- Two of these, one on each side, hang a sewer crawler from a rope fork while it goes down a manhole.
- Datum: front axle; x back, z up, y out from the middle plane, in mm.
- The fork's 10 mm pin points inward. It comes from the tail, catches when raised, and drops free when the rope goes slack. It should hang at x = 118, z = 85 to 95.
- Body side: flat at y = 57 for z = -27 to 13, in aluminium 12 thick. Flush sealing caps of 20 mm at x = 82.5 and 127.5, z = 0, leave no room for threads.
- A lift link sweeps past up to y = 56.
- A lock plate turns in the hook's own plane, 67 in radius about (207, 41).
- Nothing above z = 125.
- Pull: 350 N each, shock included.
- Sewage and knocks; gloved hands.
- 400 a year.

The link passes at 56 mm and the body's side stands at 57, so a flat plate bolted to that side clears it by 1 mm without a bend. It is laser-cut from 5 mm stainless 304. Both faces are chamfered by 0.7 mm for gloves and ropes.

A 30 mm wide shank takes two M5 screws at x = 99, between the sealing caps. At the top a seat 13 mm wide opens downward for the 10 mm pin. The finger behind the seat ends at x = 132: the pin passes under it to the shank, which leads it up into the seat. The finger stays 22 mm clear of the lock plate.

A finger that reached to x = 152 would leave about 6 mm, too narrow for the 10 mm pin. The plate turns with the lift, and from about 25° of lift its rim stands behind the finger: on that side the pin could then neither come in nor get away.

A window in the head leaves a strip 5 mm wide beside the seat. Even if this strip carried everything alone, it would see 350 × 9/18.8 = 168 MPa in bending and 15 MPa in tension, below the 205 MPa yield of 304. The window's front leg relieves it.

The part in FreeCAD (millimetres):

```python
"""Lowering hook, drawn lying flat: from the front axle x runs back and y runs up (the brief's z); z is the plate's thickness."""

import FreeCAD as App
import Part
from FreeCAD import Vector

HOOK_T, HOOK_CHAMFER, HOOK_SCREWS = 5, 0.7, [(99, -12), (99, 5)]
CLEAR = {2: 2.4, 2.5: 2.9, 3: 3.4, 4: 4.5, 5: 5.5, 6: 6.6, 8: 9}
Z = Vector(0, 0, 1)


def polyline(*points):
    return Part.makePolygon([Vector(x, y, 0) for x, y in points]).Edges


def arc(*points):
    return [Part.Arc(*[Vector(x, y, 0) for x, y in points]).toShape()]


def along_z(edges, height):
    """Extrudes a closed (x, y) outline."""
    return Part.Face(Part.Wire(edges)).extrude(Z * height)


outline = (
    polyline((69, 72), (82, 55), (82, -20), (112, -20), (112, 90))
    + arc((112, 90), (118.5, 96.5), (125, 90))
    + polyline((125, 90), (125, 86.5), (132, 86), (132, 104.3))  # a short finger, so that the pin can pass the lock plate
    + arc((132, 104.3), (118, 106.5), (69, 72))
)
window = (
    polyline((75.5, 72.5), (81, 62.5), (107, 53.5), (107, 95))
    + arc((107, 95), (83.5, 85), (75.5, 72.5))
)
hook = along_z(outline, HOOK_T).cut(along_z(window, HOOK_T))

corners = {1.5: [(125, 86.5)], 3: [(82, 55), (75.5, 72.5), (81, 62.5)], 4: [(82, -20), (112, -20), (132, 86), (132, 104.3)], 5: [(107, 53.5)], 6: [(69, 72)], 8: [(107, 95)]}
for radius, places in corners.items():
    middles = [Vector(x, y, HOOK_T / 2) for x, y in places]
    hook = hook.makeFillet(radius, [e for e in hook.Edges if any(e.CenterOfMass.distanceToPoint(m) < 0.01 for m in middles)])

# all edges of the top and bottom faces
hook = hook.makeChamfer(HOOK_CHAMFER, [e for e in hook.Edges if abs(e.CenterOfMass.z - HOOK_T / 2) > HOOK_T / 4])

for x, y in HOOK_SCREWS:
    hook = hook.cut(Part.makeCylinder(CLEAR[5] / 2, HOOK_T + 2, Vector(x, y, -1)))

result = hook
Part.show(result)
```
